Two sealed double-row bearings, 50 x 90 x 30.2, carry the drive axle of a rubber track. This part keeps their inner rings apart. The facing ends of the rings are 44.8 mm apart on a 50 mm axle. Each inner ring's face is 62.8 mm across; beyond that begins the seal, which must not be touched. The part turns with the axle at up to 150 rpm. When the machine skids round, 3.65 kN of axial force passes from one ring to the other. It sits inside a closed housing, and has to slide on by hand during assembly. We need 20 a year.

Only its length matters closely, because it sets the distance between the two inner rings: 44.8 mm, with both ends faced square.

It is a plain ring turned from free-cutting steel and zinc-plated. The bore is 50.5 mm, so it slides over the 50 mm axle by hand and leaves the locating to the bearings. The outside is 58 mm, which stays 2.4 mm inside the edge of the inner ring and so clear of the seal.

All edges have 0.5 mm chamfers, so no burr can hold a ring off square. The end faces left between them measure about 470 mm². At 3.65 kN they bear 8 MPa, so a stronger steel would gain nothing.

The part in build123d (millimetres):

```python
"""Hub spacer."""

from build123d import *

BEARING = {"3205": (25, 52, 20.6), "DU5090": (50, 90, 40), "3210": (50, 90, 30.2), "5203": (16.3, 40, 44)}  # bore, outside, width
HUB_BEARINGS_V = (-155, -80)
AXLE_COLLAR = 58


def spin(profile, mode=Mode.ADD, on=Plane.XY):
    """Revolves a profile of (radius, z) about the normal of a plane."""
    with BuildSketch(Plane(on.origin, on.x_dir, -on.y_dir)) as sketch:
        Polygon(*profile, align=None)
    revolve(sketch.sketch, Axis(on.origin, on.z_dir), mode=mode)


def turn(outside, bore=(), edge=0.5):
    """A turned body from steps (diameter, from, to), with its outer corners chamfered."""
    ring = [(d / 2, z) for d, *span in outside for z in span]
    ring += [(d / 2, z) for d, *span in bore for z in span][::-1] or [(0, ring[-1][1]), (0, ring[0][1])]
    profile = []
    for before, at, after in zip(ring[-1:] + ring, ring, ring[1:] + ring[:1]):
        a, b = Vector(before) - Vector(at), Vector(after) - Vector(at)
        if edge and at[0] and b.cross(a).Z > 0 and min(a.length, b.length) > 2.4 * edge:
            profile += [tuple(Vector(at) + way.normalized() * edge)[:2] for way in (a, b)]
        else:
            profile.append(at)
    spin(profile)


length = HUB_BEARINGS_V[1] - HUB_BEARINGS_V[0] - BEARING["3210"][2]
with BuildPart() as part:
    turn([(AXLE_COLLAR, 0, length)], [(BEARING["3210"][0] + 0.5, 0, length)])

result = part.part
```
